At the foot of a gantry robot's hollow ram, this part carries the tool flange and brings out the tool's signal lead and air line. From the ram's axis, with y to the rear, the ram's 160 x 140 mm foot has M8 threads at x ±67, y -57 and 5; a clocking block needs two M6 threads at x ±25, y -79.5 on top; and the flange below, 160 mm across, has a 112 mm socket 36 mm deep, ten radial M6 screws 20 mm below its top and an 8 mm pin hole at y 68. An M16 socket and a G1/4 fitting must face sideways and rearward, the payload is 20 kg, and at the top of the stroke a 20 mm buffer centred at y 106 presses down with about 3.5 kN when the drive stalls against it, and harder in a run-in at 0.8 m/s; one is needed per robot, 180 a year.

Most of these interfaces are round, so I turn it from a slice of 6061-T6 bar in two chuckings. The buffer sets the diameter: its centre is 106 mm behind the axis, so the rim goes out to 115 mm.

The buffer tries to pry the collar off about the ram's front edge. At stall, the two rear M8 screws take about 3.5 x 176 / (2 x 75) = 4.1 kN each, which is modest for M8. The run-in at full speed is still to be tested. Their heads are sunk 16 mm so the flange can sit flat.

A 111.9 mm spigot, 35 mm long, centres the flange. Its 16 mm wall takes the ten radial threads. The 80 mm bore lets lead and tube turn outward to two flats on the 46 mm high rim, 55° either side of the rear. A 10 mm floor closes the bore to dust from below.

The model, in FreeCAD:

```python
"""Collar. Its top (z = 0) lies against the ram's foot."""

import math
import FreeCAD as App
import Part
from FreeCAD import Vector

PLATE = 19.05
CLEAR = {3: 3.4, 4: 4.5, 5: 5.5, 6: 6.6, 8: 9, 10: 11, 12: 13.5, 16: 17.5}
COUNTERBORE = {5: (10, 5.5), 6: (11, 6.5), 8: (15, 8.6), 10: (18, 11.5), 12: (20, 6), 16: (26, 16.6)}
PITCH = {3: 0.5, 4: 0.7, 5: 0.8, 6: 1, 8: 1.25, 10: 1.5, 12: 1.75, 16: 2, 20: 2.5, 30: 3.5}
PIN, PIN_LENGTH = 8, 24  # dowel ISO 2338 m6 in an H7 hole, 16 in the collar and 8 in the flange
PIN_ROOM = 2  # under a dowel in a blind hole
RAM_DEPTH = 140
RAM_BOLTS = [(x, y) for x in (-67, 67) for y in (-57, 5)]
COLLAR, COLLAR_HEIGHT, COLLAR_SINK = 230, 46, 16
SPIGOT, SPIGOT_PLAY, SPIGOT_LENGTH, COLLAR_BORE, COLLAR_FLOOR = 112, 0.1, 35, 80, 10
PORT_ANGLE, PORT_FLAT, PORT_THREAD = 55, COLLAR / 2 - 1.5, 16  # the tool's socket and air fitting stand on the collar's rim, each side of its rear
CLOCK_PIN, CLOCK_PIN_OUT = (0, 68), 8  # lets the flange go on one way only
KEY_BLOCK, KEY_BLOCK_SCREWS = (76, PLATE, 25.4), 50
TOOL_SCREWS, TOOL_SCREW_Z = 10, 20
G_QUARTER = (13.16, 1.337)  # G1/4
Y = Vector(0, 1, 0)
Z = Vector(0, 0, 1)


def pair(across, at=(0, 0)):
    return [(at[0] - across / 2, at[1]), (at[0] + across / 2, at[1])]


def ring(diameter, count, start=0):
    turns = [math.radians(start + k * 360 / count) for k in range(count)]
    return [(diameter / 2 * math.cos(a), diameter / 2 * math.sin(a)) for a in turns]


def on(z, points):
    return [Vector(u, v, z) for u, v in points]


def holes(points, out, diameter, depth):
    return [Part.makeCylinder(diameter / 2, depth, p, out * -1) for p in points]


def tapped(points, out, m, depth):
    """Blind threads, drilled three pitches deeper."""
    return (holes(points, out, m, depth)
            + holes(points, out, round(m - PITCH[m] + 0.001, 1), depth + 3 * PITCH[m]))


def pinned(points, out, depth=PIN_LENGTH / 2):
    """Blind holes for dowels that go in so deep."""
    return holes(points, out, PIN, depth + PIN_ROOM)


def counterbored(points, out, m, depth, sink=None):
    return (holes(points, out, CLEAR[m], depth)
            + holes(points, out, COUNTERBORE[m][0], sink or COUNTERBORE[m][1]))


def turned(*profile):
    """Revolves a profile of (radius, z) about z."""
    points = [Vector(r, 0, z) for r, z in profile]
    return Part.Face(Part.makePolygon(points + points[:1])).revolve(Vector(0, 0, 0), Z, 360)


KEY_BLOCK_AT = (0, -(RAM_DEPTH + KEY_BLOCK[1]) / 2)
TOOL_SCREW_WAYS = on(0, ring(2, TOOL_SCREWS, 90))
COLLAR_FOOT = -COLLAR_HEIGHT - SPIGOT_LENGTH
SIGNAL_WAY, AIR_WAY = App.Rotation(Z, PORT_ANGLE).multVec(Y), App.Rotation(Z, -PORT_ANGLE).multVec(Y)
SPIGOT_R = (SPIGOT - SPIGOT_PLAY) / 2
COLLAR_SPIGOT = [(SPIGOT_R - 1, COLLAR_FOOT), (SPIGOT_R, COLLAR_FOOT + 1), (SPIGOT_R, -COLLAR_HEIGHT), (COLLAR / 2 - 2, -COLLAR_HEIGHT), (COLLAR / 2, 2 - COLLAR_HEIGHT)]


def collar_port(way, radius=PORT_FLAT):
    return way * radius - Z * (COLLAR_HEIGHT / 2)


collar = turned((0, COLLAR_FOOT), *COLLAR_SPIGOT, (COLLAR / 2, -2), (COLLAR / 2 - 2, 0), (COLLAR_BORE / 2, 0),
                (COLLAR_BORE / 2, COLLAR_FOOT + COLLAR_FLOOR), (0, COLLAR_FOOT + COLLAR_FLOOR))

cuts = counterbored(on(-COLLAR_HEIGHT, RAM_BOLTS), Z * -1, 8, COLLAR_HEIGHT, COLLAR_SINK)
cuts += tapped(on(0, pair(KEY_BLOCK_SCREWS, KEY_BLOCK_AT)), Z, 6, 14)
for way in TOOL_SCREW_WAYS:
    cuts += holes([way * (SPIGOT / 2) - Z * (COLLAR_HEIGHT + TOOL_SCREW_Z)], way, 6, (SPIGOT - COLLAR_BORE) / 2 + 1)
for way, d, drill in ((SIGNAL_WAY, 16, 14.5), (AIR_WAY, G_QUARTER[0], 11.8)):
    flat = Part.makeBox(COLLAR_HEIGHT, 5, COLLAR_HEIGHT, Vector(-COLLAR_HEIGHT / 2, PORT_FLAT, -COLLAR_HEIGHT))
    cuts.append(flat.transformed(App.Placement(Vector(0, 0, 0), App.Rotation(Y, way)).toMatrix()))
    cuts += holes([collar_port(way)], way, d, PORT_THREAD)
    cuts += holes([collar_port(way)], way, drill, PORT_FLAT - COLLAR_BORE / 2 + 1)
cuts += pinned(on(-COLLAR_HEIGHT, [CLOCK_PIN]), Z * -1, PIN_LENGTH - CLOCK_PIN_OUT)

for tool in cuts:
    collar = collar.cut(tool)

result = collar.removeSplitter()
Part.show(result)
```
